- Carries the centre wing of a 150 kg unmanned aircraft through its fuselage; 30 a year.
- Datum: aircraft centreline, distances along the span in mm.
- Two clamps hold it at ±200; their bores follow the spar.
- At ±820 the outer wings begin. Each brings a round joiner of 45 diameter that reaches in to ±560 and must slide out by hand.
- Room: the wing is 65 deep inside at this place, and ribs must pass round the spar.
- Fittings at ±326 and ±720 are each keyed to it by two 8 mm dowels, one from the front and one from behind.
- Bending at 3.8 g: about 2,500 N·m at the clamps and 1,560 N·m at ±820. Torsion between the fittings: 390 N·m.

A round tube suits the joiners, the clamps and the torsion together. Drawn 7075-T6 of 55 × 5 mm leaves 10 mm of the wing's depth for the ribs, and its 45 mm bore is already almost the joiner's seat.

Its section modulus is 9,014 mm³, so 2,500 N·m gives 277 MPa against a yield of about 500. Torsion adds 22 MPa of shear.

The tube is sawn to 1,640 mm. Both ends are honed to 45.1 mm over 270 mm, 10 mm past the joiner, which leaves 0.1 mm of play for sliding. Drawn tube can be off by more than that, so each end is honed to 0.1 mm over its own joiner as measured, in a tube whose bore is gauged to start below that size.

The dowel holes are reamed to 7.98 mm for a press fit. They run fore and aft through the neutral axis, where bending stress is nil. No hole passes the top or bottom, where it is highest.

CAD program (build123d, mm):

```python
"""Main spar. Its z runs to port from its starboard end, so the aircraft's centreline is at z = 820. Its y runs aft: no hole passes its top or bottom."""

from build123d import *

SIDES = (1, -1)  # port, starboard
CLEAR = {3: 3.4, 4: 4.5, 5: 5.5, 6: 6.6, 8: 9}  # clearance holes
WING_BREAK = 820
MAIN_D = 55
MAIN_WALL = 5
JOINER_X = (560, 1700)
JOINER_D = 45
PLUG_IN_PLAY, HONED_PAST = 0.1, 10  # of the joiner in its honed bore; honed so far past the joiner's end
YOKE_X = 326
DOWEL_D = 8
DOWEL_GRIP = 0.02
BOOM_X = 720
UPRIGHT = (Align.CENTER, Align.CENTER, Align.MIN)


def tube(d, wall, length, locks=(), honed=()):
    """Along z from 0; the holes for locking bolts pass the wall toward +x. Honed seats are bore, start and end."""
    with BuildPart() as piece:
        with BuildSketch():
            Circle(d / 2)
            Circle(d / 2 - wall, mode=Mode.SUBTRACT)
        extrude(amount=length)
        for bore, start, end in honed:
            with Locations((0, 0, start)):
                Cylinder(bore / 2, end - start, align=UPRIGHT, mode=Mode.SUBTRACT)
        for z in locks:
            with Locations(Plane((0, 0, z), z_dir=(1, 0, 0))):
                Cylinder(CLEAR[6] / 2, d, align=UPRIGHT, mode=Mode.SUBTRACT)
    return piece.part


def honed_seat(bore, outer, inner):
    """In the far end of one tube, for the next; both are given by their ends."""
    return bore, inner[0] - HONED_PAST - outer[0], outer[1] - outer[0]


MAIN_SEATS = [(JOINER_D + PLUG_IN_PLAY, 0, WING_BREAK - JOINER_X[0] + HONED_PAST), honed_seat(JOINER_D + PLUG_IN_PLAY, (-WING_BREAK, WING_BREAK), JOINER_X)]
DOWEL_HOLE, DOWEL_STATIONS = DOWEL_D - DOWEL_GRIP, [WING_BREAK + side * x for side in SIDES for x in (YOKE_X, BOOM_X)]

with BuildPart() as spar:
    add(tube(MAIN_D, MAIN_WALL, 2 * WING_BREAK, honed=MAIN_SEATS))
    with Locations([Plane((0, 0, z), z_dir=(0, 1, 0)) for z in DOWEL_STATIONS]):
        Hole(DOWEL_HOLE / 2)

result = spar.part
```
